The display case of our gas meter screws onto an upright 316L stem and is turned until it faces the reader. I need the nut that then locks it there, 1,500 a year.

The stem's thread is M24 × 1.5 and runs 21.8 mm down from the underside of the case's neck. That underside is a machined aluminium ring, 26.2 mm inside and 41 mm outside, and the nut tightens up against it. Aiming shifts the ring by up to 0.75 mm either way. The fitter uses an open spanner at 60 N·m and holds the stem with a second one.

People will grab the case. A 300 N pull acts up to 163 mm from the centre of the ring, which is 49 N·m of tilt, or 115 mm from the stem's axis, which is 35 N·m of twist. The case must neither rock nor turn. It stands outdoors in rain, from -20 to 60 °C.

Clamping force does the work here: 60 N·m / (0.2 × 0.024 m) = 12.5 kN. Spread over the neck's 781 mm² ring, that is 16 MPa. The tilt takes off 49,000 / 5,640 = 8.7 MPa at the edge, so the joint stays shut. Against twist, the weakest hold is friction in the case's and the nut's threads, about 0.15 × 12.5 kN × (11.5 + 11.5) mm = 43 N·m, over the 35 asked. The friction value needs a test.

To use the whole ring, the nut has a collar 44 mm across and 5 mm thick. A bare 36 mm hexagon would miss the ring's outer 2.5 mm at each flat. The collar also keeps the spanner off the neck.

The hexagon below it is 10.5 mm high. In all, 15.5 mm of thread engages, about ten turns, and at least 5.6 mm is left for backing off.

316L stands the weather. Dry, though, it can gall and seize on the stem's 316L before the joint is clamped, so the fitter primes the threads and wets them with anaerobic locker, which lubricates until it cures. The friction test must be done with it. The nut is turned from bar, with thread and collar face cut in one chucking so that the face bears squarely; the flats are milled.

The model, in FreeCAD:

```python
"""Lock nut, upright as on the stem: z = 0 is the hexagon's lower end, and the collar's face at z = 15.5 meets the neck's underside."""

import math

import FreeCAD as App
import Part
from FreeCAD import Vector

EDGE = 0.5  # break on turned edges
NECK_THREAD = 24
HEX_AF, HEX_H, COLLAR_D, COLLAR_H = 36, 10.5, 44, 5
NUT_H = HEX_H + COLLAR_H


def half_section(points):
    """The section of a round piece through (r, z) corners."""
    corners = [Vector(r, 0, z) for r, z in points]
    return Part.Face(Part.makePolygon(corners + corners[:1]))


NUT_COLLAR = [(COLLAR_D / 2 - EDGE, NUT_H), (COLLAR_D / 2, NUT_H - EDGE)]
NUT_FOOT = [(HEX_AF / 2 - EDGE, 0), (COLLAR_D / 2, 2)]

bore = [(NECK_THREAD / 2, 0), (NECK_THREAD / 2, NUT_H)]
section = half_section(NUT_COLLAR + NUT_FOOT[::-1] + bore)
nut = section.revolve(Vector(0, 0, 0), Vector(0, 0, 1), 360)

corner_r = HEX_AF / 2 / math.cos(math.pi / 6)
corners = [
    Vector(corner_r * math.cos(i * math.pi / 3), corner_r * math.sin(i * math.pi / 3), 0)
    for i in range(6)
]
hexagon = Part.Face(Part.makePolygon(corners + corners[:1])).extrude(Vector(0, 0, HEX_H))
nut = nut.cut(Part.makeCylinder(COLLAR_D, HEX_H).cut(hexagon))

result = nut.removeSplitter()
Part.show(result)
```
